Two fast belts turn a pulley behind a machine's control console. A curved guard rim runs round them; this part closes its outer end and holds the whole guard on the console.

From the pulley's axis and the machine's centreline:
- The rim's outer edge lies 380 mm from the centreline. Its outside is a half circle of 158 mm radius about the axis, open to the front, with straight runs forward above and below. From 296 mm out these runs stop 7 mm behind the console; nearer the centreline they go on forward for another 93 mm. The belts reach 276 mm out.
- The console's rear sheet stands 129 mm ahead of the axis. It is flat out to 410 mm from the centreline, then curves away. It reaches from 142 mm below the axis up to the console's flat top, 120 mm above the axis.
- It has 6.6 mm holes 398 mm out, 80 mm above and 100 mm below the axis. On the finished machine no spanner reaches behind them.
- The rim weighs 2.3 kg. Mud and vibration.
- The guard must come off for belt changes. 300 a year.

The plate follows the rim: 316 mm high, with a half-round rear end of 158 mm radius, so its edge is flush with the rim's outside and can be welded all along. Forward it runs 287 mm, to the console.

There a 90 degree bend makes a 30 mm flange against the rear sheet, up to the console's top. It ends at 410 mm, just where the sheet starts to curve, so it lies flat against the sheet. Two 6.6 mm holes match the console's. Loose nuts would turn with the screws inside the closed console, and the guard couldn't come off. So the console's designer is asked to weld an M6 nut behind each of its two holes; two screws with thread lock then free the guard for a belt change.

The rim passes 36 mm above the console's top, and a hand put through that opening would meet the belts 20 mm further in. So above the console the sheet has a tab instead of the flange, 34 mm high and welded under the rim's stepped front edge: it bends inward for 84 mm, then forward for 93 mm along the belts. It clears the console's top by 2 mm and stands 7 mm behind its rear sheet; ISO 13857 allows slots of up to 8 mm at 20 mm from the belts.

Sheet of 2 mm is enough, since the whole guard weighs under 4 kg and 260 mm of the flange's 278 mm height bears on the console's sheet. Mild steel is laser-cut with its holes, bent three times to a 2 mm inside radius, welded to the rim and painted.

CAD program (CadQuery, mm):

```python
"""Belt guard side.

x runs outward from the machine's centreline, y to the rear and z up; the pulley's axis lies at y = 1261, z = 520.
"""

import cadquery as cq

TOOL = (1261, 520)
SHEET = 2
SKIN_REAR = 1130
HOOD_X, REAR, SKIN_TOP = 294, 1040, 638
BELT_GUARD_X, BELT_GUARD_R = (205, 380), 156
BELT_GUARD_BOLTS = [(398, z) for z in (420, 600)]


def folded(points, inner, outer, z0, z1, radius=2):
    """A bent sheet between two heights; inner and outer are the corners of its section on either side of the bends."""
    body = cq.Workplane("XY", origin=(0, 0, z0)).polyline(points).close().extrude(z1 - z0)
    for corners, r in ((inner, radius), (outer, radius + SHEET)):
        for corner in corners:
            body = body.edges(cq.selectors.NearestToPointSelector((*corner, (z0 + z1) / 2))).fillet(r)
    return body


(y, z), r, x = TOOL, BELT_GUARD_R + SHEET, BELT_GUARD_X[1]
top, edge = SKIN_TOP + SHEET, SKIN_REAR + 9  # the console's top, and the rim's front edge behind it
front = SKIN_REAR + SHEET

side = folded(
    [
        (x, y + r),
        (x, front),
        (x + 30, front),
        (x + 30, front + SHEET),
        (x + SHEET, front + SHEET),
        (x + SHEET, y + r),
    ],
    inner=[(x + SHEET, front + SHEET)],
    outer=[(x, front)],
    z0=z - r,
    z1=z + r,
)
side = side.intersect(
    cq.Workplane("YZ", origin=(x, 0, 0)).center((900 + y + r) / 2, z).slot2D(y + r - 900, 2 * r).extrude(30)
)

# no flange above the console
side = side.cut(
    cq.Workplane("XY", origin=(x, SKIN_REAR, top)).box(30, edge + 4 - SKIN_REAR, z + r - top, centered=False)
)

# A tab under the rim's stepped edge keeps hands from the belts
tab = folded(
    [
        (x, y),
        (x, edge + SHEET),
        (HOOD_X, edge + SHEET),
        (HOOD_X, REAR + 6),
        (HOOD_X + SHEET, REAR + 6),
        (HOOD_X + SHEET, edge),
        (x + SHEET, edge),
        (x + SHEET, y),
    ],
    inner=[(x, edge + SHEET), (HOOD_X + SHEET, edge)],
    outer=[(x + SHEET, edge), (HOOD_X, edge + SHEET)],
    z0=top + 2,
    z1=z + BELT_GUARD_R,
)
side = side.union(tab)

side = side.cut(
    cq.Workplane("XZ", origin=(0, front + SHEET, 0)).pushPoints(BELT_GUARD_BOLTS).circle(6.6 / 2).extrude(SHEET)
)

result = side
```
